Design the cross pin that joins the upper ends of a rocker's two cheeks and takes the hook of its tension spring. The rocker belongs to the track suspension of a cleaning robot; with four in each, we need 1,200 pins a year.

The cheeks' inner faces are 80 mm apart. An M5 screw passes through each cheek and reaches 8 mm beyond its inner face. Measured from one inner face, the spring's hook pulls at 42.6 mm. The hook is bent from 2.2 mm wire and has a mouth 13.5 wide. It must stay on its line while the rocker swings through 17 degrees.

Pull: 58 N at rest and 113 N at full swing, over and over, in wet grit.

The pin turns under its hook at every swing, in wet grit that would wear through paint or soft metal, so it is stainless 303, which also machines freely. It is a 10 mm bar 80 long, and its end faces set the distance between the cheeks.

Each end is tapped M5, 10 deep, for the 8 mm of screw.

A groove 3 wide and 7 in diameter keeps the 2.2 wire on its line. It is centred 2.6 mm off the pin's middle, because the hook pulls there. The groove is also the weakest section: 113 N near the middle of 80 mm gives at most 2.3 N m, or about 67 MPa, well below the yield of 303.

Both ends have 0.5 mm chamfers. Since the groove is off centre, the pin has a right way round, and the fitter must check it.

The part in build123d (millimetres):

```python
"""Spring pin."""

import math
from build123d import *

SIDES = (-1, 1)  # the bar's two ends, along Z
PITCH = {3: 0.5, 4: 0.7, 5: 0.8, 6: 1.0, 8: 1.25, 12: 1.5, 16: 1.5}
EDGE = 0.5  # lead-in chamfer
FORK_W = 80
FORK_SHIFT = 2.6
PIN_D = 10
HOOK_W = 3
PIN_GROOVE = 7
CUT = Mode.SUBTRACT


def at(origin, z=(0, 0, 1), x=None):
    """The place whose Z axis points along z."""
    return Plane(origin, x_dir=x or ((0, 1, 0) if abs(z[0]) > 0.5 else (1, 0, 0)), z_dir=z).location


class Rod(BasePartObject):
    """A cylinder along Z from z0 to z1."""

    def __init__(self, d, z0, z1, mode=Mode.ADD):
        super().__init__(Solid.make_cylinder(d / 2, abs(z1 - z0), Plane.XY.offset(min(z0, z1))), mode=mode)


class Turned(BasePartObject):
    """A profile of (radius, z) points revolved about Z."""

    def __init__(self, *points, mode=Mode.ADD):
        super().__init__(Solid.revolve(Face(Wire.make_polygon([(r, 0, z) for r, z in points])), 360, Axis.Z), mode=mode)


def drill_depth(d, depth):
    """How deep the tap drill's full diameter goes under a blind thread."""
    return depth + 3 * PITCH[d]


class TappedHole(Turned):
    """A blind metric thread down -Z, with its tap drill's run-out and point."""

    def __init__(self, d, depth):
        core, end = (d - PITCH[d]) / 2, drill_depth(d, depth)
        super().__init__((0, 0), (d / 2, 0), (d / 2, -depth), (core, -depth), (core, -end), (0, -end - core * math.tan(math.radians(20))), mode=CUT)


class Groove(Turned):
    """A square groove down to the diameter d, from z on."""

    def __init__(self, d, z, width):
        super().__init__((d / 2, z), (2 * d, z), (2 * d, z + width), (d / 2, z + width), mode=CUT)


END_THREAD = 16
SHORT_THREAD = 10


def make_bar(d, length, thread, depth=END_THREAD, middle=None):
    """A round bar about z = 0, tapped at both ends; middle is the (diameter, length) of a collar."""
    with BuildPart() as p:
        Rod(d, -length / 2, length / 2)
        chamfer(p.edges().filter_by(GeomType.CIRCLE), EDGE)
        if middle:
            Rod(middle[0], -middle[1] / 2, middle[1] / 2)
        with Locations(*[at((0, 0, k * length / 2), (0, 0, k)) for k in SIDES]):
            TappedHole(thread, depth)
    return p.part


with BuildPart() as p:
    add(make_bar(PIN_D, FORK_W, 5, SHORT_THREAD))
    Groove(PIN_GROOVE, FORK_SHIFT - HOOK_W / 2, HOOK_W)

result = p.part
```
